When a robot's shoulder overruns, this part must catch it at both ends of its 230° swing through two bought crush pads, each 33 mm thick, 44 mm long and 18 mm high, which yield at 55 MPa. It stands on the machinable flank of an iron casting, solid for 22 mm behind its screws but ending up to 13 mm short of one corner, and meets a disc whose two parallel sides lie 84 mm from the shoulder axis and 6 to 26 mm off the flank; at contact, 1.5° past each end, their normals stand 26.5° to either side of the swing's middle line, and each pad's centre lies 81 mm along the side from the foot of its normal, across that line. The drive may lean on it with 1,960 N m unharmed, a crash crushes a pad at 43.6 kN, and nothing may rise more than 25 mm above the flank; we build 200 robots a year.

Two pads whose faces stand 53° apart suggest one wedge between them. Its flanks lie 84 + 33 = 117 mm from the shoulder axis, so each pad fills the gap to the disc at contact.

Two M12 screws of grade 12.9, at some 60 kN each, grip with about 18 kN at a friction of 0.15. The crash force would slide the block in their clearance holes, so I sink the foot 4 mm into a fitted pocket and let its edge take the push. The pocket is open at the corner that overhangs the casting, but the back edge lies wholly in iron. If only the straight 45 mm back edge bears, 39 kN on 45 × 4 mm is about 215 MPa, which asks for steel: C45, milled from flat bar. The crash also pushes with 19 kN along that edge, which the screws' grip and some 6 kN of friction on the edge hold. Two M12 screws, their heads sunk 13 mm, hold the block against tipping.

It is 28 mm high, so 24 mm stand above the flank, under the 25 mm limit, and the pads sit level with its top, opposite the disc. The corners have 6 mm radii, which a cutter can also leave in the pocket. They shorten the flat behind a 44 mm pad to about 37 mm; that still carries some 37 kN, above the 24 kN of the drive's peak.

The model, in CadQuery:

```python
"""Shoulder stop. The origin is on the shoulder axis, 4 mm below the flank; x runs along the swing's middle line, z away from the casting."""

import math
import cadquery as cq

CLEAR = {3: 3.4, 4: 4.5, 5: 5.5, 6: 6.6, 8: 9, 10: 11, 12: 13.5}


def polar(r, angle, centre=(0, 0)):
    return centre[0] + r * math.cos(math.radians(angle)), centre[1] + r * math.sin(math.radians(angle))


def on_flank(normal, reach, lever):
    """A point of the flank that lies reach from an axis, lever along it."""
    return polar(lever, normal + 90, polar(reach, normal))


RANGE_2 = (-160, 70)
OVERTRAVEL = 1.5
SHOULDER_BUFFER = (33, 44, 18)
ARM_HALF = 84
SHOULDER_STOP_HEIGHT = 28
SHOULDER_STOP_BACK = [(178, 18), (178, -34)]
SHOULDER_LEVER = 81
SHOULDER_FLANK = (RANGE_2[1] - RANGE_2[0]) / 2 + OVERTRAVEL - 90
SHOULDER_STOP_HOLES = [(153, 3), (160, -21)]


def shoulder_stop_outline():
    reach = ARM_HALF + SHOULDER_BUFFER[0]
    x, y = on_flank(-SHOULDER_FLANK, reach, SHOULDER_LEVER + SHOULDER_BUFFER[1] / 2 + 4)
    return [(reach / math.cos(math.radians(SHOULDER_FLANK)), 0), (x, y), *SHOULDER_STOP_BACK, (x, -y)]


result = (
    cq.Workplane("XY")
    .polyline(shoulder_stop_outline())
    .close()
    .extrude(SHOULDER_STOP_HEIGHT)
    .edges("|Z")
    .fillet(6)
    .faces(">Z")
    .workplane(origin=(0, 0, SHOULDER_STOP_HEIGHT))
    .pushPoints(SHOULDER_STOP_HOLES)
    .cboreHole(CLEAR[12], 20, 13)
)
```
